Unfired bricks are squeezed between rows of these pieces, each hanging from a bracket in a robot's gripper. Datum is the point midway between two M6 threads in the bracket's flat face, 10 mm above and below it; the face is 33.6 mm wide there and ends 19 mm below. A rubber pad 60 mm wide, 110 mm high and 6 mm thick is glued to one side or both, from 24 mm below the datum down. Gripped bricks stand no more than 20 mm apart, pads included, and the next row is 120 mm away. A brick may push with 630 N from one side, toward the bracket or away from it, as low as 100 mm below the datum. Wet clay gets everywhere. With 80 in a gripper, 12,000 are used a year.

Two pads leave 8 mm between the bricks, so the finger is a flat plate, 5 mm thick. It is as wide as its pad, 60 mm, and runs from 18 mm above the datum to 134 below.

The worst case is a low brick pushing away from the bracket. The plate then bends at the lower screws, 90 mm above the push, where 53.4 mm of width remain: 630 × 90 / 222 mm³ = 255 MPa. S235 would yield, while S355 holds. At 4 mm the stress would be 398 MPa and S355 would yield too.

The outline needs no bend, so it is laser-cut with two 6.6 mm holes, and needs no tool of its own. Corners of 8 mm radius keep it from scoring soft clay. Zinc plating holds off rust from the wet bricks.

CAD program (FreeCAD, mm):

```python
"""Finger."""

import FreeCAD as App
import Part
from FreeCAD import Vector

CLEAR = {3: 3.4, 4: 4.5, 5: 5.5, 6: 6.6, 8: 9, 10: 11, 12: 13.5, 16: 17.5, 20: 22}
BLADE = (-30, 30, -134, 18, 8)
BLADE_SCREWS = (-10, 10)
FINGER_SHEET = 5


def oblong(u0, u1, v0, v1, radius, thickness):
    box = Part.makeBox(u1 - u0, v1 - v0, thickness, Vector(u0, v0, 0))
    corners = [e for e in box.Edges if e.BoundBox.ZLength > thickness / 2]
    return box.makeFillet(radius, corners)


def plate(blank, thickness, holes=()):
    """A flat piece on z = 0 with round holes (u, v, diameter)."""
    body = oblong(*blank, thickness)
    for u, v, diameter in holes:
        body = body.cut(Part.makeCylinder(diameter / 2, thickness + 2, Vector(u, v, -1)))
    return body


def finger_flat():
    return BLADE, FINGER_SHEET, [(0, v, CLEAR[6]) for v in BLADE_SCREWS]


result = plate(*finger_flat())
Part.show(result)
```
